- Seals the lid of a wrist joint on a greenhouse robot arm against mist and splashes (IP54).
- Datum: the housing's rim face. It is flat and slants across a round housing of 76 mm outside and 68 mm inside diameter, rising 33.5 mm over the 76 mm.
- The lid's rim runs parallel to that face, 1.3 mm above it measured along the housing's axis. It covers radii from about 36 to 38.8 mm, seen along the axis.
- The lid stands on posts inside the housing, which set the gap. Its screws lie inside too, and none crosses the rim.
- No motion. The lid is opened for service and closed by three M3 screws at 0.4 N m.
- 450 a year.

A slanted cut through a round housing is an oval, so the gasket is one too. The slope of 33.5 in 76 stretches one axis by 1.093, which gives 83 x 76 mm outside.

The inner edge follows the same oval from a 69 mm circle. That keeps it 0.5 mm clear of the housing's room and leaves a band 3.5 mm wide at its narrowest.

Closed-cell foam suits the light screws, because it closes under little force and takes up unevenness in the painted rim. Square to the slanted face the gap is only 1.3 / 1.093 = 1.2 mm, so a 2 mm sheet is squeezed by about 40%.

The outline is flat and has no holes. It is laser cut from sheet, with no tool to pay for at 450 a year.

CAD program (build123d, mm):

```python
"""Small lid gasket."""

import math
from types import SimpleNamespace
from build123d import *

LARGE = SimpleNamespace(
    name="Large", dia=116, port_dia=115, port=68.5, out=67.35, blend=9, rim=(60, 27), room=108,
    lid=((58.9, 60, 27), (58.85, 62.3, 30), (58.2, 62.3, 30), (56.2, 64.7, 46), (54.9, 66.3, 57), (42, 67.1, 58)),
    screw=4, clear=4.5, port_pcd=102, port_holes=tuple(range(0, 360, 30)), port_screws=(0, 30, 60, 120, 150, 180, 210, 240, 300, 330), port_screw=12, port_thread=9.7,
    spigot=90, spigot_play=0.09, align=225, keyhole=9, twist=11, plate=3.05, washer=8, bright=2.35, step=112, collar=91, slide_wall=1,
    gear=110, gear_pcd=102, gear_screws=12, gear_seat=-32, gear_face=-65, brim=3, ring=21, race=92, spline=85, spline_len=10, spline_pcd=77, spline_screws=16, flex=62.6, gear_thread=8, gear_sink=5, counterbore=8,
    stator=85, stack=13, overhang=5.5, air=63, rotor=51, stack_rim=2.2, winding_room=82.6, sleeve=94, bulkhead=-18, moat=True,
    bearing=(25, 37, 7), lip=33, floor=10, rear_wall=9, cam=30, seal=(32, 42, 4), seal_plate=94, shaft_bore=20, groove=(23.9, 1.3), clip=1.2, brake_face=35, wave=32, support=35,
    tube=17.462, tube_bore=14.288, post_circle=48, post_boss=(49.5, 13), posts=(45, 135, 225, 315), screw_rise=(5, 0, 0, 5), pin_circle=36, pin_angle=90, lead_circle=38.2, lead_angle=270, lead_sleeve=(4.6, 6),
    collar_fit=0.04, preload=40, friction=180, star_root=22, disc=50, lines=2500, track=30, board=105, board_flat=42, phase_wire=2,
    sockets={"port power": (36, 7, 90), "port bus": (36, -7, 90), "tube power": (14, 21, 0), "tube bus": (24, 10, 90), "motor": (-42, 0, 90)},
    rated=98, peak=150)  # rated: 1.4 N m x 101 x 0.7; the gear bears 108 on average
SMALL = SimpleNamespace(
    name="Small", dia=76, port_dia=75, port=48, out=46.65, blend=6.5, rim=(43.5, 10), room=68,
    lid=((38.8, 43.5, 10), (38.75, 46, 13), (38.1, 46, 13), (35, 53.2, 44), (34, 55.5, 54), (24, 56.6, 54.4)),
    screw=3, clear=3.4, port_pcd=65, port_holes=(18, 54, 126, 162, 198, 234, 306, 342), port_screws=(18, 54, 126, 162, 198, 234, 306, 342), port_screw=10, port_thread=7.8,
    spigot=56, spigot_play=0.05, align=270, keyhole=6.8, twist=14, plate=2.65, washer=6, bright=1.85, step=73, collar=57, slide_wall=0.8,
    gear=70, gear_pcd=64, gear_screws=8, gear_seat=-21.5, gear_face=-44.5, brim=2.5, ring=14, race=57, spline=50, spline_len=6, spline_pcd=44, spline_screws=8, flex=35, gear_thread=6.5, gear_sink=2, counterbore=6,
    stator=50, stack=8, overhang=4, air=35, rotor=26, stack_rim=1.6, winding_room=48.4, sleeve=58, bulkhead=-11, moat=False,
    bearing=(15, 24, 5), lip=21.5, floor=8, rear_wall=6.5, cam=17, seal=(19, 27, 4), seal_plate=58, shaft_bore=11, groove=(14.3, 1.1), clip=1, brake_face=22, wave=20, support=21,
    tube=9.525, tube_bore=6.35, post_circle=27, post_boss=(27, 9), posts=(60, 180, 300), screw_rise=(0, 0, 0), pin_circle=22, pin_angle=120, lead_circle=22.7, lead_angle=155, lead_sleeve=(3.3, 4.5),
    collar_fit=0.025, preload=50, friction=45, star_root=13, disc=34, lines=1600, track=20, board=64, board_flat=24, phase_wire=1.4,
    sockets={"port power": (19.5, 6, 90), "port bus": (19.5, -5.5, 90), "tube power": (3, 20, 0), "tube bus": (13, 15, 0), "motor": (-13.75, -23.82, 150)},
    rated=11, peak=28)  # rated: what the gear bears on average; the motor gives 17
GASKET_T = 2
POST = 20
BOARD_T = 1.6
MOUTH_STEP = 1
PRELOAD_ROOM = 1
SPANNER_SLIT = 5  # from a keyhole plate to the housing, for a spanner 4 thick
STAR_Z = 6.5
STAR_T = 1.52
FRICTION_LEN = 3.8
SUPPORT_T = 1
for s in (LARGE, SMALL):
    s.end = s.out - s.plate - SPANNER_SLIT
    s.rear_bearing = s.floor - s.rear_wall
    s.stack_top = s.rear_bearing - 1 - s.overhang
    s.stack_z = s.stack_top - s.stack
    s.front_bearing = s.gear_face - s.bearing[2]
    s.flange_floor = s.front_bearing - PRELOAD_ROOM
    s.hub_end = s.flange_floor - 5
    s.board_z = s.floor + POST
    s.board_top = s.board_z + BOARD_T
    s.lid_boss = s.board_top + POST
    s.star_top = s.floor + STAR_Z + STAR_T
    s.clip_z = s.star_top + FRICTION_LEN + SUPPORT_T
    s.gear_head = s.gear_seat - s.brim - s.ring + s.gear_sink
    s.ring_gap = s.out - s.bright - s.end + MOUTH_STEP
    s.ring_width = s.ring_gap - 0.2
    s.lead_notch = s.lead_sleeve[1] + 0.6
    s.optical_head, s.magnetic_head = s.disc / 2 - 3, s.track / 2 - 1
    s.counterbore_depth = s.screw + 0.2
    s.bearing_seat = s.bearing[1] - 0.01  # M7
s = SMALL

stretch = math.hypot(1, (s.rim[0] - s.rim[1]) / s.dia)
with BuildPart() as gasket:
    with BuildSketch():
        for r, mode in ((s.dia / 2, Mode.ADD), (s.room / 2 + 0.5, Mode.SUBTRACT)):
            Ellipse(r * stretch, r, mode=mode)
    extrude(amount=GASKET_T)

result = gasket.part
```
